Job: carry a bought swivel caster under the end of a suspension arm. The datum is the caster's swivel axis.

The caster has a 92 mm square top plate, 6 thick, with four 9 mm holes on a 72 mm square. M8 x 14 screws come up from below. Over your part runs the arm, a 15 mm upright steel plate. It is parallel to one diagonal of the caster's plate, and covers the strip from 20 to 35 beside the axis. Lengthwise it ends 30 past the axis. The two are to be joined permanently.

The caster pushes up with as much as 2.9 kN. Its wheels touch the floor 30 away from the swivel axis, in any direction. It is used on indoor floors. We need 400 a year.

The caster hangs beside the arm, so this plate works as a short bracket. At worst the wheels trail away from the arm, and the load stands 50 from the arm's near face: 2,900 x 50 = 145 Nm. The plate is 96 wide there, 48 to each side of the axis, but the arm ends 30 past the axis and so holds only 78 of it. At 10 mm thick that gives about 112 MPa, still comfortable for S235.

Ten millimetres also suits the screws. An M8 x 14 passes 6 mm of caster plate and grips 8 mm of thread, without reaching the arm's side of the plate.

The outline is a 96 mm square with corners of 12, a little larger than the caster's own plate, so that this is supported all over. It is laser-cut with its four holes and welded under the arm. The threads are tapped afterwards in a jig, where heat and spatter can no longer spoil them.

The part in build123d (millimetres):

```python
"""Caster seat."""

from math import radians, sin, tan
from build123d import *

LID_T = 10
CASTER_FIX = 36
CASTER_SEAT_W = 96


def corners(x, y):
    return [(x, y), (-x, y), (-x, -y), (x, -y)]


def path_of(points, closed=False):
    """Lines through (x, y) or (x, y, corner radius)."""
    spots, steps = [Vector(*p[:2]) for p in points], []
    for k, (point, here) in enumerate(zip(points, spots)):
        if len(point) < 3:
            steps.append((here,))
            continue
        back, on = (spots[k - 1] - here).normalized(), (spots[(k + 1) % len(spots)] - here).normalized()
        half = radians(back.get_angle(on)) / 2
        steps.append((here + back * (point[2] / tan(half)), here + (back + on).normalized() * (point[2] / sin(half) - point[2]), here + on * (point[2] / tan(half))))
    edges = []
    for step, following in zip(steps, steps[1:] + steps[:closed]):
        edges += [Edge.make_three_point_arc(*step)] if len(step) == 3 else []
        edges += [Edge.make_line(step[-1], following[0])]
    return Wire(edges)


def outline(points):
    face = Face(path_of(points, closed=True))
    return face if face.normal_at().Z > 0 else -face


def holes(points, diameter, top, depth, plane=Plane.XY):
    with Locations([plane * Pos(x, y, top) for x, y in points]):
        Cylinder(diameter / 2, depth, align=(Align.CENTER, Align.CENTER, Align.MAX), mode=Mode.SUBTRACT)


def slab(length, width, bottom, height, radius=0, at=(0, 0), plane=Plane.XY, mode=Mode.ADD):
    shape = outline([(at[0] + x, at[1] + y, *[radius] * (radius > 0)) for x, y in corners(length / 2, width / 2)])
    extrude(plane.offset(bottom) * shape, height, dir=plane.z_dir, mode=mode)


with BuildPart() as seat:
    slab(CASTER_SEAT_W, CASTER_SEAT_W, 0, LID_T, 12)
    holes(corners(CASTER_FIX, CASTER_FIX), 8, LID_T, LID_T)

result = seat.part
```
